- Blank cover between groups of outlets on a vertical rack power strip; wire joints lie behind it.
- Datum: the panel's centre and front face. Modules meet it at 21 above and 21 below.
- It slides lengthwise into a housing with an opening 44 wide, lips 1.5 thick and grooves behind them 2.4 deep, out to ±29.5.
- The module below offers two pins, 2.4 thick and 1.8 high, at ±14 and 2 below the seam, on the back of its 1.8 face.
- The module above brings a lip 5 long and 1.8 thick, with 2.8 holes at ±14 and 2 below its seam; this panel must locate it.
- Joints start 22 deep.
- A flat hand may push briefly with 200 N.
- Flame class V0, -5 to 45 °C.
- 60,000 a year.

A push of 200 N on a flat 1.8 mm plate would bend it badly, so four ribs run across behind the face, 1.2 mm thick and 8 mm high. Over a span of about 50 mm the moment is 200 x 50 / 4 = 2,500 N mm. With a section of about 790 mm⁴ and the rib tips 7.3 mm from its axis, that gives 23 MPa. PC-ABS V0 takes this briefly, though not as a lasting load. The ribs end 9.8 mm deep, well short of the wire joints.

The face is 43.2 mm wide, with 0.4 mm of play a side. Tongues of 1.8 mm run in the grooves. The lower lip laps 5 mm behind the next module and has 2.8 mm holes for its pins; two tapered pins near the upper edge locate the module above. The ribs are two thirds of the face's thickness, which limits sink marks on the front.

The model, in FreeCAD:

```python
"""Bank panel."""

import math

import FreeCAD as App
import Part
from FreeCAD import Vector

OPENING = 44
SKIN = 1.5
TRACK = 2.4
CAP_DRAFT = 1
UNIT = 42
SEAM, SIDE_PLAY, TRACK_PLAY, END_PLAY = 0.4, 0.4, 0.3, 0.3
FACE = SKIN + TRACK_PLAY
DRAFT = 0.6
TONGUE_X, TONGUE_T, WEB = 27, TRACK - 2 * TRACK_PLAY, 1.8  # tongues in the housing's grooves
LAP = 5  # each module's lip lies behind the face of the one below
KEY_D, KEY_HOLE, KEY_AT, KEY_PITCH = 2.4, 2.8, 2, 28  # two pins of that one stand in the lip
PILLOW_H = 1.5
PANEL_RIB, PANEL_RIBS = 8, [-13.5, -4.5, 4.5, 13.5]
LEAD_IN = 0.6
RIB = 1.2


def keys(y):
    return [Vector(side * KEY_PITCH / 2, y - KEY_AT, FACE) for side in (-1, 1)]


def face_plate(length, lapped=LAP):
    """The face, and behind it two tongues and a lip, shifted down so that each seam is lapped from side to side."""
    half, end = OPENING / 2 - SIDE_PLAY, length / 2
    face = Part.makeBox(2 * half, length, FACE, Vector(-half, -end, 0))
    face = face.makeChamfer(SEAM, [e for e in face.Edges if e.BoundBox.ZMax < SEAM])

    tongues = Part.makeBox(
        2 * TONGUE_X,
        length + LAP - lapped - END_PLAY,
        TONGUE_T,
        Vector(-TONGUE_X, -end - LAP, FACE),
    )
    tongues = tongues.cut(
        Part.makeBox(2 * (half - WEB), length, TONGUE_T, Vector(WEB - half, WEB - end, FACE))
    )
    for place in keys(-end):
        tongues = tongues.cut(Part.makeCylinder(KEY_HOLE / 2, TONGUE_T, place))

    def on_tongue(edge):
        box = edge.BoundBox
        return box.XLength > WEB and max(abs(box.XMin), abs(box.XMax)) > half + WEB

    plate = face.fuse(tongues).removeSplitter()
    return plate.makeChamfer(LEAD_IN, [e for e in plate.Edges if on_tongue(e)])


def keyed_plate(length):
    tip = KEY_D / 2 - TONGUE_T * math.tan(math.radians(CAP_DRAFT))
    pins = [Part.makeCone(KEY_D / 2, tip, TONGUE_T, place) for place in keys(length / 2)]
    return face_plate(length).multiFuse(pins)


def panel_ribs(places):
    # from tongue to tongue behind a blank panel
    x, y = (OPENING - 2 * SIDE_PLAY - WEB) / 2, RIB / 2
    height = PILLOW_H + PANEL_RIB
    inset = height * math.tan(math.radians(DRAFT))
    ribs = []
    for place in places:
        # a wedge narrows along its Y, so it is stood up
        rib = Part.makeWedge(
            -x, 0, -y, inset - y, inset - x, x, height, y, y - inset, x - inset
        )
        rib.rotate(Vector(0, 0, 0), Vector(1, 0, 0), 90)
        rib.translate(Vector(0, place, FACE - PILLOW_H))
        ribs.append(rib)
    return ribs


result = keyed_plate(UNIT).multiFuse(panel_ribs(PANEL_RIBS)).removeSplitter()
Part.show(result)
```
